This piece joins a turning winch pack to its slewing bearing and takes the drive that turns it. One a machine, five a year.

Heights are from the bearing's top face, on its axis. The bearing's inner ring has a 115 mm bore, is 28 mm high, and has twelve M8 threads on a 139 mm circle. The fixed outer ring begins at 178 mm diameter. The hub must go in from above, through the bore.

On top comes the pack's 12 mm base plate, with an 80 mm centring hole and holes for the same twelve screws. Below, a pinion of 27 teeth, module 2, stands 81 mm from the axis, between 49 and 83 mm down.

Loads: pack and laden arm weigh about 2 kN and tilt with 0.95 kN m. The drive gives 349 N m, 485 at peak. The pack's leads pass through the middle and twist with it; they need 50 mm clear inside a 2 mm plastic liner.

The pinion and its distance settle the gear: 54 teeth of module 2. Its tips reach 112 mm, which just passes the 115 mm bore, so flange, centring seats and gear can be one piece. A separate gear would need its own screws and centring.

The flange is 160 mm across and 8 mm thick. It lies on the inner ring, clear of the outer one, and the twelve M8 screws clamp base plate, flange and ring together. A 20 mm long seat centres the hub in the bearing, and a 4 mm high pilot centres the base plate.

The teeth are 32 mm wide and carry 485 / 0.054 = 9 kN at peak, so I choose C45, with the teeth induction-hardened to 50 to 55 HRC, roots included, and the whole blackened. Left soft, it would be too weak: on flanks curved to 9.2 mm at the pinion and 18.5 mm at the hub, that load gives a contact pressure of about 1,300 MPa at the pitch line, and unhardened C45 stands some 900 MPa even for few load cycles. Hardened, it stands some 1,600 MPa. The pinion's teeth bear the same pressure, so I ask its designer for the same hardening. The lower ends of the hub's teeth are chamfered by 1.5 mm to find the pinion when the hub is lowered in.

The 60 mm bore leaves 56 mm inside the liner, and its ends are chamfered. Blank, seat and bore are turned in one chucking, so the gear runs true to the bearing. Pilot, screw holes and teeth follow, then the hardening, and the blackening last. Hardening moves the teeth by a few hundredths, within the 0.1 mm by which they are cut thin for backlash.

CAD program (build123d, mm):

```python
"""Slew hub. Flange, pilot and gear in one; the pack's cables go through its bore.
z = 0 is the flange's top face, 8 mm above the bearing's top face.
The teeth are induction-hardened to 50 to 55 HRC, roots included."""

import math
from build123d import *

CLEARANCE = {2.5: 2.9, 3: 3.4, 4: 4.5, 5: 5.5, 6: 6.6, 8: 9, 10: 11, 12: 13.5}
LEAD_IN = 0.5
SLEW_X = 160
SLEW_Y = -240
SLEW_POSE = 18
RING_BORE = 115
RING_H = 28
RING_INNER_CIRCLE = 139
HUB_FLANGE_D, HUB_FLANGE_T, SLEW_PILOT_D, SLEW_BORE_D, SLEW_NECK_D = 160, 8, 80, 60, 100
MODULE = 2
WHEEL_TEETH = 54
BACKLASH = 0.1
GEAR_W = 32
GEAR_Z = 434
GEAR_LEAD_IN = 1.5
HULL_TOP = 476
DECK_T = 12


def sin(degrees):
    return math.sin(math.radians(degrees))


def cos(degrees):
    return math.cos(math.radians(degrees))


def clock(radius, angle):
    """A point at that angle from the top, toward +x."""
    return radius * sin(angle), radius * cos(angle)


def ring_of(place, radius, count, start=0):
    return [place * Pos(*clock(radius, start + 360 * k / count)) for k in range(count)]


def half_section(*points):
    """A sketch to revolve about z, from (radius, z) points."""
    with BuildSketch(Plane.XZ) as section:
        Polygon(*points, align=None)
    return section.sketch


def clearance(d, depth=None):
    Hole(CLEARANCE[d] / 2, depth)


def tip_radius(teeth, module=MODULE, shift=0):
    return module * (teeth / 2 + 1 + shift)


def gear_outline(teeth, module=MODULE, shift=0):
    """Involute teeth of 20 degrees; the first stands on +x."""
    pitch_r, tip_r = module * teeth / 2, tip_radius(teeth, module, shift)
    base_r, root_r, thickness = pitch_r * cos(20), tip_r - 2.25 * module, module * (math.pi / 2 + 2 * shift * sin(20) / cos(20)) - BACKLASH
    involute = lambda r: math.tan(math.acos(base_r / r)) - math.acos(base_r / r)
    half = lambda r: thickness / (2 * pitch_r) + involute(pitch_r) - involute(max(r, base_r))
    foot_r = root_r + 0.38 * module
    radii = [foot_r + (tip_r - foot_r) * k / 5 for k in range(6)]
    at = lambda r, a: (r * math.cos(a), r * math.sin(a))
    with BuildSketch() as outline:
        with BuildLine():
            for k in range(teeth):
                middle, gap = 2 * math.pi * k / teeth, 2 * math.pi * (k + 0.5) / teeth
                up, down = ([at(r, middle + side * half(r)) for r in radii] for side in (-1, 1))
                Spline(*up)
                Line(up[-1], down[-1])
                Spline(*down)
                ThreePointArc(down[0], at(root_r, gap), at(foot_r, 2 * gap - middle - half(foot_r)))
        make_face()
    return outline.sketch


DECK_TOP = HULL_TOP + DECK_T
RING = Pos(SLEW_X, SLEW_Y, DECK_TOP)
PACK = RING * Pos(0, 0, RING_H + HUB_FLANGE_T) * Rot(0, 0, SLEW_POSE)
HUB_SCREWS = ring_of(Pos(), RING_INNER_CIRCLE / 2, 12, 15)
HUB_GEAR_Z = GEAR_Z - PACK.position.Z


def slew_hub_section():
    bore, pilot, flange, seat, neck, tip = SLEW_BORE_D / 2, SLEW_PILOT_D / 2 - 0.02, HUB_FLANGE_D / 2, RING_BORE / 2 - 0.02, SLEW_NECK_D / 2, tip_radius(WHEEL_TEETH)
    under = -HUB_FLANGE_T
    return half_section((bore, 2), (bore + 2, 4), (pilot - LEAD_IN, 4), (pilot, 4 - LEAD_IN), (pilot, 0), (flange, 0), (flange, under), (seat, under), (seat, under - 20 + LEAD_IN), (seat - LEAD_IN, under - 20),
                        (neck, under - 20), (neck, HUB_GEAR_Z + GEAR_W), (tip, HUB_GEAR_Z + GEAR_W), (tip, HUB_GEAR_Z + GEAR_LEAD_IN), (tip - GEAR_LEAD_IN, HUB_GEAR_Z), (bore + 2, HUB_GEAR_Z), (bore, HUB_GEAR_Z + 2))


with BuildPart() as hub:
    revolve(slew_hub_section(), Axis.Z)
    with BuildSketch(Plane.XY.offset(HUB_GEAR_Z)):
        Circle(HUB_FLANGE_D / 2)
        add(gear_outline(WHEEL_TEETH), mode=Mode.SUBTRACT)
    extrude(amount=GEAR_W, mode=Mode.SUBTRACT)
    with Locations(*HUB_SCREWS):
        clearance(8, HUB_FLANGE_T)

result = hub.part
```
